Two upright plates inside a model aircraft's foam fuselage take the wings' loads and tie the inner frame together; at 5,000 aircraft that makes 10,000 a year. Measured aft from the nose and up from the belly datum, an 8 mm spar tube crosses at (340, 68) and pushes up with 56 N in a pull-up, and a 4 mm pin at (426, 54) pushes down with 11 N. A servo socket's tail, 8 x 3 mm, must be held at (372, 56), in line with both. The battery tray, 2 mm thick, meets the plate at y = 282, z = 23, and a 2 mm equipment deck meets it between y = 318 and 432 at z = 62. A video transmitter, 26 mm long and 30 mm high, is glued to the right plate's inner face around (279, 44), where the wood must stay whole. At the plates' outer faces the fuselage leaves room from y = 258 to 436, with its roof at about z = 80, falling to 73.5 at the rear, and its floor at z = 18.6, stepping up to 31.6 behind y = 312.

The plate turns point loads into something foam can carry, and it also serves as the jig for the frame. Plywood 2 mm thick, laser-cut, is light, glues well to foam and needs no tool.

The spar bears on 8 x 2 mm of wood: 56 / 16 = 3.5 MPa. About 6.6 mm of wood stands above the hole, where the tube pushes in a pull-up. The holes for spar and pin have 0.3 mm of play so that both slide through, while the socket's slot is cut closer, for glue.

Slots 16 mm long take one tab of the tray and two of the deck, at y = 362 and 408, so the frame squares itself while the glue sets.

The outline follows the fuselage's stepped floor. Three windows remove a quarter of the area and stay at least 5.8 mm clear of the spar and pin holes.

The part in build123d (millimetres):

```python
"""Side plate, drawn flat: x aft from the nose, y up from the belly datum."""

from build123d import *

GLUE = 0.1  # bond line in a pocket or slot
PLY = 2  # thickness of the plywood
JOINER_D = 8
JOINER_Y = 340
JOINER_Z = 68
PIN_D = 4
PIN_Y = 426
PIN_Z = 54
LEAD_Y = 372
LEAD_Z = 56
PLY_PLAY = 0.3
TRAY_Z = 22
DECK_Z = 61
SIDE_PLATE = [(262, 19), (302, 19), (311, 33), (435, 33), (435, 70), (350, 79), (262, 77)]
TAB = 16
TRAY_TABS = [282]
DECK_TABS = [362, 408]
SIDE_WINDOWS = [(269, 326, 61, 72), (300, 358, 39, 55), (384, 418, 39, 55)]
HOOD_TAIL = (8, 3)


def outline(points, radius=0, plane=Plane.XY):
    """A polygon with round corners, facing along the plane's normal."""
    turn = sum(a[0] * b[1] - a[1] * b[0] for a, b in zip(points, [*points[1:], points[0]]))
    face = Face(Wire.make_polygon(points if turn > 0 else points[::-1]))
    return plane * (face.fillet_2d(radius, face.vertices()) if radius else face)


def oblong(u0, u1, v0, v1):
    return [(u0, v0), (u1, v0), (u1, v1), (u0, v1)]


with BuildPart() as plate:
    with BuildSketch():
        add(outline(SIDE_PLATE, 4))
        for d, place in ((JOINER_D + PLY_PLAY, (JOINER_Y, JOINER_Z)), (PIN_D + PLY_PLAY, (PIN_Y, PIN_Z))):
            with Locations(place):
                Circle(d / 2, mode=Mode.SUBTRACT)
        with Locations((LEAD_Y, LEAD_Z)):  # it places the servo's socket to the joiner and the pin
            Rectangle(*(size + 2 * GLUE for size in HOOD_TAIL), mode=Mode.SUBTRACT)
        with Locations(*[(y, TRAY_Z + PLY / 2) for y in TRAY_TABS], *[(y, DECK_Z + PLY / 2) for y in DECK_TABS]):
            Rectangle(TAB + 0.2, PLY + 0.2, mode=Mode.SUBTRACT)
        for window in SIDE_WINDOWS:
            add(outline(oblong(*window), 5), mode=Mode.SUBTRACT)
    extrude(amount=PLY)

result = plate.part
```
